The cook lifts a hot spit and its roast by this handle, one per kit and 20,000 a year. It screws onto the spit's M8 stud, which stands 12 mm proud of a clamped wire loop; the loop's two 6 mm legs lie 14.2 mm apart between centres, and the handle's end must press on both. The cook slackens and tightens it by hand at every use to set a balance weight. Lifting puts about 60 N on the middle of the grip. The stud may reach 100 °C while the grip should stay below 60 °C, and a bare or gloved hand must not slide forward onto the metal. Grease and washing-up water are to be expected.

A stud at 100 °C rules out common soft plastics, and metal would carry the heat to the hand. Phenolic neither melts nor conducts much, so the handle is compression moulded in bakelite.

Threads in phenolic would chip with daily use, so it is moulded round a brass insert, 15 mm across flats and threaded M8. The hexagon and a groove lock the insert in. Its thread is 18 mm deep, so the 12 mm of stud cannot bottom before the loop is tight. The flat centre of the end face, 18 mm across, presses on the loop.

A 38 mm guard stops the hand from sliding forward. The grip widens from 24 to 27 mm and ends in a 33 mm swell, so it does not pull out of a greasy hand. The whole is 115 mm long.

The grip is cored from the far end, which leaves a wall of about 5 mm that cures evenly. Whether it stays below 60 °C must be tested.

The part in CadQuery (millimetres):

```python
"""Handle."""

import math

import cadquery as cq

HANDLE_L, GUARD_D, GUARD_T, NECK_D, NECK_Z, GRIP_D, GRIP_Z, SWELL_D, SWELL_Z = 115, 38, 5, 24, 11, 27, 98, 33, 106
HANDLE_CORE_D, HANDLE_WEB, HANDLE_CROWN = 18, 5, 1
INSERT_D, INSERT_L = 15, 20


def outline(corners):
    """A face with these (x, y, radius) corners."""
    points = [c[:2] for c in corners]
    shape = cq.Sketch().polygon(points + points[:1])
    for x, y, radius in corners:
        if radius:
            shape = shape.reset().vertices(cq.selectors.NearestToPointSelector((x, y, 0))).fillet(radius)
    return shape.reset()


def make_insert():
    """Hexagonal brass insert, with a groove that the moulding locks into."""
    corner_r = INSERT_D / 2 / math.cos(math.pi / 6)
    hexagon = [(corner_r * math.cos(i * math.pi / 3), corner_r * math.sin(i * math.pi / 3)) for i in range(6)]
    groove = (
        cq.Workplane("XY", origin=(0, 0, INSERT_L / 2))
        .circle(INSERT_D)
        .circle(INSERT_D / 2 - 1)
        .extrude(2, both=True)
    )
    return cq.Workplane("XY").polyline(hexagon).close().extrude(INSERT_L).cut(groove)


def handle_form():
    """A finger guard, a grip that widens the way it is pulled, and a swell at the end."""
    profile = outline([(0, 0, 0), (HANDLE_CORE_D / 2, 0, 0), (GUARD_D / 2, HANDLE_CROWN, 1.5), (GUARD_D / 2, GUARD_T, 1.5), (NECK_D / 2, NECK_Z, 8), (GRIP_D / 2, GRIP_Z, 15),
                       (SWELL_D / 2, SWELL_Z, 8), (SWELL_D / 2, HANDLE_L - HANDLE_CROWN, 4), (HANDLE_CORE_D / 2, HANDLE_L, 0), (0, HANDLE_L, 0)])
    return cq.Workplane("XZ").placeSketch(profile).revolve(360, (0, 0, 0), (0, 1, 0))


def handle_core():
    return (
        cq.Workplane("YX", origin=(0, 0, HANDLE_L))
        .circle(HANDLE_CORE_D / 2)
        .extrude(HANDLE_L - INSERT_L - HANDLE_WEB, taper=1)
    )


result = handle_form().cut(handle_core()).cut(make_insert())
```
